Behind the electrical units of a driverless stacker a mast moves up and down. A wall must keep hands and loose cables out of it. Datum: front face of the mast channels, centreline, floor.

- Two upright bars offer faces 40 mm ahead, 345 mm to each side, with M6 threads at 720, 1,000, 1,090 and 1,470 mm. The upper four also hold the electrical plate.
- Moving mast parts come to 12 mm ahead. Keep 25 mm from them.
- The cover around it is 917 mm wide inside, with its roof at 1,588 mm and its upper corners cut off by 85 x 85 mm.
- The cover needs an M5 fixing at each side, 13 mm ahead and 1,362 mm high.
- A shelf's top lies at 650 mm.
- A cable bundle passes 345 mm left, at 1,535 mm, in a grommet for a 35 mm hole.
- Warm air must get out near the top.
- 200 a year.

The wall carries little but itself, so it is 1.5 mm DC01 sheet, laser-cut. It lies on the upright bars, 28 mm from the moving mast parts, and starts 2 mm above the shelf.

Both sides are folded back into flanges about 40 mm deep. They stiffen a sheet 917 mm wide, close the gap to the cover's flanks, and reach back to where the cover's side screws are. Each has a 6.4 mm hole for an M5 clinch nut, because 1.5 mm is too thin for a thread.

The flanges stop below the cover's cut corners. Above them the sheet runs on flat, with sloping edges that follow the cover.

Twelve slots, 110 x 7 mm, let warm air out near the top. They are narrow enough to keep fingers from the mast. Eight 6.6 mm holes match the bars' threads, and a 35 mm hole takes the cables' grommet.

The model, in OpenSCAD:

```openscad
// Bulkhead. x is forward, y to the left, z up. x = 0 lies 2 mm ahead of the mast channels' front face; the solid's z = 0 is its lower edge, 652 mm above the floor.

$fn = 96;
eps = 0.1;

SIDES = [-1, 1];  // right, left
CLEAR_6 = 6.6;  // ISO 273 medium
SKIN = 1.5;  // covers: thickness
SKIN_R = 1.5;  // covers: inner bend radius
COVER_Y = 460;
COVER_TOP = 1590;
KNEE_Z = 1362;
FACET = 85;
ROOM_Y = COVER_Y - SKIN;
ROOM_TOP = COVER_TOP - SKIN;
RAIL_X = -62;
RAIL_D = 120;
RAIL_FRONT = RAIL_X + RAIL_D / 2;
FRAME_D = 40;
FRAME_Y = 345;
BULKHEAD_X = RAIL_FRONT + FRAME_D;
BULKHEAD_DUCT = [FRAME_Y, 1535];
BULKHEAD_ZS = [720, 1000];
RACK_ZS = [1090, 1470];
SHELF_Z = 640;
SHELF_T = 10;
SHELF_TOP = SHELF_Z + SHELF_T;
COVER_TOP_SCREW_X = 11;

BULKHEAD_LOW = SHELF_TOP + 2;

face = BULKHEAD_X + SKIN;
eave = ROOM_TOP - FACET - 4 - BULKHEAD_LOW;
top = ROOM_TOP - 2 - BULKHEAD_LOW;

// Sketches in y and z, extruded toward +x from the bulkhead's rear face.
module front_view(from, thick) {
    translate([BULKHEAD_X + from, 0, 0])
        rotate([90, 0, 90])
            linear_extrude(thick)
                children();
}

// The bends' centres are the corners of this rectangle.
module bend_core() {
    r = SKIN_R + SKIN;
    translate([-face, r - ROOM_Y])
        square([2 * face - r, 2 * (ROOM_Y - r)]);
}

// Front sheet with a flange bent back on each side.
module bent_strip() {
    intersection() {
        difference() {
            offset(r = SKIN_R + SKIN) bend_core();
            offset(r = SKIN_R) bend_core();
        }
        translate([0, -ROOM_Y - 1])
            square([face + 1, 2 * ROOM_Y + 2]);
    }
}

module slot(length, width) {
    hull()
        for (s = SIDES)
            translate([s * (length - width) / 2, 0])
                circle(d = width);
}

difference() {
    union() {
        linear_extrude(eave)
            bent_strip();
        front_view(0, SKIN)
            polygon([
                [6 - ROOM_Y, eave - 1],
                [ROOM_Y - 6, eave - 1],
                [ROOM_Y - 6, eave],
                [ROOM_Y - FACET - 6, top],
                [FACET + 6 - ROOM_Y, top],
                [6 - ROOM_Y, eave]
            ]);
    }

    front_view(-eps, SKIN + 2 * eps) {
        // frame holes
        for (s = SIDES, z = concat(BULKHEAD_ZS, RACK_ZS))
            translate([s * FRAME_Y, z - BULKHEAD_LOW])
                circle(d = CLEAR_6);

        // duct
        translate([BULKHEAD_DUCT[0], BULKHEAD_DUCT[1] - BULKHEAD_LOW])
            circle(d = 35);

        // cooling slots
        for (i = [0:3], j = [0:2])
            translate([(i - 1.5) * 140, top - 55 + (j - 1) * 20])
                slot(110, 7);
    }

    // clinch nuts
    for (s = SIDES)
        translate([COVER_TOP_SCREW_X, s * (ROOM_Y - SKIN / 2), KNEE_Z - BULKHEAD_LOW])
            rotate([90, 0, 0])
                cylinder(d = 6.4, h = SKIN + 2 * eps, center = true);
}
```
